This piece closes a flat water tank that hangs under the rear of a floor robot. Heights are from the ground, y is forward of the robot's centre. The ABS tank base has 2 mm walls that end at 18.6 mm; its outline is a 149 mm radius, cut off at y −53 and x ±132.5. The robot's underside is at 20.5 mm. Two prongs carry the tank: x ±113 to ±121, reaching back to y −68, tops at 17.5 mm. Filling is through a 10 mm hole under a silicone plug. The plug's 42 × 16 × 1.5 mm tab is centred at 135 mm radius, 49 degrees behind the right side, and the hole is 13 mm forward of that along the tab. Each front corner of the base is a dry pocket for a latch, closed off from the water by 2 mm walls at x ±96 to ±98 and y −75 to −73, as high as the rim. Two 4 mm springs lie on the tank's floor, at 5.4 mm, from x ±98 to ±106 at y −60.5, and mustn't jump out; a pressed latch comes in to x ±103. The joint must stay tight at 0.012 bar. 100,000 a year.

Only 1.9 mm lies between the rim and the robot, so the top is a 1.6 mm plate. It is moulded in ABS, like the base, so the two can be welded by ultrasound. The pressure lifts it with about 17,000 mm² × 0.0012 N/mm² = 20 N, spread along the whole weld.

A ridge 0.4 mm high follows the wall round the water and melts into the rim. A lip 1.5 mm deep, just inside the wall, centres the plate for welding.

The plug sits in a 1.5 mm deep seat, so its tab stays flush and clears the robot. The floor under that seat is dropped to keep 1.6 mm of thickness.

Ribs reach down to 0.15 mm above each prong and carry the tank there. Their front ends are bevelled by 0.8 mm to lead the prongs in. Two more ribs end 0.3 mm above the springs and keep them down.

The part in FreeCAD (millimetres):

```python
"""Tank top."""

import math
import FreeCAD as App
import Part
from FreeCAD import Vector

DRAFT = 1.0
RIB_DRAFT = 0.6
SIDES = (-1, 1)
TANK_R, TANK_X, TANK_Y = 149, 132.5, -53
CLOTH_TOP = 3
TAPE_T, SEAT_T, TANK_T, TANK_WALL, TANK_RIM = 1.1, 0.3, 1.6, 2, 18.6
TANK_Z = CLOTH_TOP + TAPE_T - SEAT_T
TANK_FLOOR, TANK_TOP = TANK_Z + TANK_T, TANK_RIM + TANK_T
POCKET_X, POCKET_Y = 96, -75
LATCH_Y, LATCH_X, LATCH_TRAVEL, LATCH_SPRING_D = -60.5, 106, 3, 4
PRONG_X0 = 113
PRONG_X1 = 121
PRONG_Y = -68
PRONG_Z1 = 17.5
LEAD_L, LEAD_H = 2, 0.8  # lead-in under each prong's nose and on the tank's ribs
DIMPLE_AT = (-90, -97)
DIRECTOR_W, DIRECTOR_H = 0.7, 0.4  # the ridge that melts in the weld
PLUG_R, PLUG_ANGLE, PLUG_L, PLUG_W, PLUG_T, FILLER_D = 135, -49, 42, 16, 1.5, 10

ORIGIN, X_AXIS, Z_AXIS = Vector(0, 0, 0), Vector(1, 0, 0), Vector(0, 0, 1)


def polar(r, angle, centre=(0, 0)):
    return centre[0] + r * math.cos(math.radians(angle)), centre[1] + r * math.sin(math.radians(angle))


PLUG_PLACE = App.Placement(Vector(*polar(PLUG_R, PLUG_ANGLE), 0), App.Rotation(Z_AXIS, PLUG_ANGLE + 90))
FILLER_X = (PLUG_L - PLUG_W) / 2


def narrowing(z0, z1, angle):
    """How far a drafted wall moves in on the way from z0 down to z1."""
    return (z0 - z1) * math.tan(math.radians(angle))


def outline(points, z):
    """A face through points at height z; a point given as [x, y] in a list lies on an arc between its neighbours."""
    ring, edges = [*points, points[0]], []
    for before, here, after in zip([None, *ring], ring, ring[1:]):
        if isinstance(here, list):
            edges.append(Part.Arc(Vector(*before, z), Vector(*here, z), Vector(*after, z)).toShape())
        elif not isinstance(after, list):
            edges.append(Part.LineSegment(Vector(*here, z), Vector(*after, z)).toShape())
    return Part.Face(Part.Wire(edges))


def pad(room, z0, z1, angle=DRAFT):
    """A drafted block over room = (x0, x1, y0, y1) at z0, down to z1."""
    x0, x1, y0, y1 = room
    d = narrowing(z0, z1, angle)
    # A wedge narrows along its y axis, so it is built lying down and then turned up
    block = Part.makeWedge(x0 + d, z1, -y1 + d, -y1, x0, x1 - d, z0, -y0 - d, -y0, x1)
    block.rotate(ORIGIN, X_AXIS, 90)
    return block


def post(d, z0, z1, angle=RIB_DRAFT):
    """A round drafted post, d across at z0, down to z1."""
    return Part.makeCone(d / 2 - narrowing(z0, z1, angle), d / 2, z0 - z1, Vector(0, 0, z1))


def sector(r0, r1, a0, a1, z0, z1):
    """Part of a drafted ring, from angle a0 to a1."""
    ring = post(2 * r1, z0, z1, DRAFT).cut(post(2 * r0, z0, z1, -DRAFT))
    start = pad((-200, 200, 0, 200), z0, z1).rotated(ORIGIN, Z_AXIS, a0)
    end = pad((-200, 200, -200, 0), z0, z1).rotated(ORIGIN, Z_AXIS, a1)
    return ring.common(start).common(end)


def slot(length, width, z0, z1):
    """A straight slot-shaped recess from z0 up to z1."""
    x, r = (length - width) / 2, width / 2
    face = outline([(-x, -r), (x, -r), [x + r, 0], (x, r), (-x, r), [-x - r, 0]], z0)
    return face.extrude(Vector(0, 0, z1 - z0))


def slot_boss(length, width, z0, z1, angle=DRAFT):
    """A drafted slot-shaped boss from z0 down to z1."""
    x, r = (length - width) / 2, width / 2
    r1 = r - narrowing(z0, z1, angle)
    section = Part.makePolygon([
        Vector(-x, -r, z0), Vector(-x, r, z0), Vector(-x, r1, z1), Vector(-x, -r1, z1), Vector(-x, -r, z0),
    ])
    boss = Part.Face(section).extrude(Vector(2 * x, 0, 0))
    ends = []
    for side in SIDES:
        end = Part.makeCone(r1, r, z0 - z1, Vector(0, 0, z1), Z_AXIS, 180)
        end.rotate(ORIGIN, Z_AXIS, -90 * side)
        end.translate(Vector(side * x, 0, 0))
        ends.append(end)
    return boss.multiFuse(ends).removeSplitter()


def tank_outline(inset, z0, z1):
    x, y = TANK_X - inset, TANK_Y - inset
    plate = Part.makeCylinder(TANK_R - inset, z1 - z0, Vector(0, 0, z0))
    plate = plate.common(Part.makeBox(2 * x, y + 160, z1 - z0, Vector(-x, -160, z0)))
    corners = [e for e in plate.Edges if e.BoundBox.ZLength > 1 and abs(e.CenterOfMass.y - y) < 0.01]
    return plate.makeFillet(2.6 - inset, corners)


def side_room(side, x0, x1, y0, y1):
    return *sorted((side * x0, side * x1)), y0, y1


def air_channel(width, z0, z1):
    """The channel that follows the tank's straight edge."""
    r, y = 6, TANK_Y - 4
    bend = math.degrees(math.atan2(6, 8))
    first, second = (-80, y - r), (-68, y)  # centres of the left half's bends

    def bank(d):
        """The left half of the path, moved d to its upper side."""
        return [
            (-84, y + d),
            polar(r + d, 90, first),
            [*polar(r + d, 90 - bend / 2, first)],
            polar(r + d, 90 - bend, first),
            polar(r - d, 270 - bend, second),
            [*polar(r - d, 270 - bend / 2, second)],
            polar(r - d, 270, second),
        ]

    def mirrored(points):
        return [type(p)((-p[0], p[1])) for p in points]

    upper, lower = bank(width / 2), bank(-width / 2)
    points = upper + mirrored(upper)[::-1] + [[84 + width / 2, y]]
    points += mirrored(lower) + lower[::-1] + [[-84 - width / 2, y]]
    return outline(points, z0).extrude(Vector(0, 0, z1 - z0))


def wet_outline(inset, z0, z1, angle):
    """The wall round the water, which leaves out the latches' pockets."""
    x = POCKET_X + TANK_WALL - inset
    middle = pad((-x, x, -100, TANK_Y - inset), z0, z1, angle)
    rest = pad((-160, 160, -160, POCKET_Y + TANK_WALL - inset), z0, z1, angle)
    room = middle.fuse(rest).removeSplitter()
    return post(2 * (TANK_R - inset), z0, z1, angle).common(room)


def make_tank_top():
    seat = TANK_TOP - PLUG_T
    top = tank_outline(0.15, TANK_RIM, TANK_TOP)

    # lip that places it for the weld
    lip = [
        sector(TANK_R - TANK_WALL - 1.3, TANK_R - TANK_WALL - 0.1, 214, 326, TANK_RIM, TANK_RIM - 1.5),
        pad((-60, 60, TANK_Y - TANK_WALL - 1.3, TANK_Y - TANK_WALL - 0.1), TANK_RIM, TANK_RIM - 1.5),
    ]

    # energy director, as moulded: it melts into the rim
    director = wet_outline((TANK_WALL - DIRECTOR_W) / 2, TANK_RIM, TANK_RIM - DIRECTOR_H, 35)
    director = director.cut(wet_outline((TANK_WALL + DIRECTOR_W) / 2, TANK_RIM, TANK_RIM - DIRECTOR_H, -35))

    channel = air_channel(3, TANK_TOP - 0.6, TANK_TOP)
    dimple = Part.makeCylinder(2.5, 0.6, Vector(*DIMPLE_AT, TANK_TOP - 0.6))

    # Filler, sunk for its plug
    boss = slot_boss(PLUG_L + 2.6, PLUG_W + 2.6, TANK_RIM, seat - TANK_T)
    recess = slot(PLUG_L + 0.5, PLUG_W + 0.5, seat, TANK_TOP)
    filler = Part.makeCylinder(FILLER_D / 2, TANK_T, Vector(FILLER_X, 0, seat - TANK_T))
    boss, recess, filler = [s.transformed(PLUG_PLACE.toMatrix()) for s in (boss, recess, filler)]

    # Ribs that bear on the prongs and keep the latch springs down
    nose, sole = TANK_Y - 0.3, PRONG_Z1 + 0.15
    ribs = []
    for s in SIDES:
        prong_rib = pad(side_room(s, PRONG_X0 + 3, PRONG_X1 - 3, PRONG_Y, nose), TANK_RIM, sole)
        lead = Part.makePolygon([
            Vector(s * PRONG_X0, nose, sole),
            Vector(s * PRONG_X0, nose, sole + LEAD_H),
            Vector(s * PRONG_X0, nose - LEAD_L, sole),
            Vector(s * PRONG_X0, nose, sole),
        ])
        ribs.append(prong_rib.cut(Part.Face(lead).extrude(Vector(s * (PRONG_X1 - PRONG_X0), 0, 0))))
        ribs.append(pad(
            side_room(s, POCKET_X + TANK_WALL + 0.3, LATCH_X - LATCH_TRAVEL - 0.4, LATCH_Y - 0.8, LATCH_Y + 0.8),
            TANK_RIM, TANK_FLOOR + LATCH_SPRING_D + 0.3, RIB_DRAFT,
        ))

    top = top.multiFuse([*lip, director, boss, *ribs]).removeSplitter()
    for tool in (channel, dimple, recess, filler):
        top = top.cut(tool)
    return top.removeSplitter()


result = make_tank_top()
Part.show(result)
```
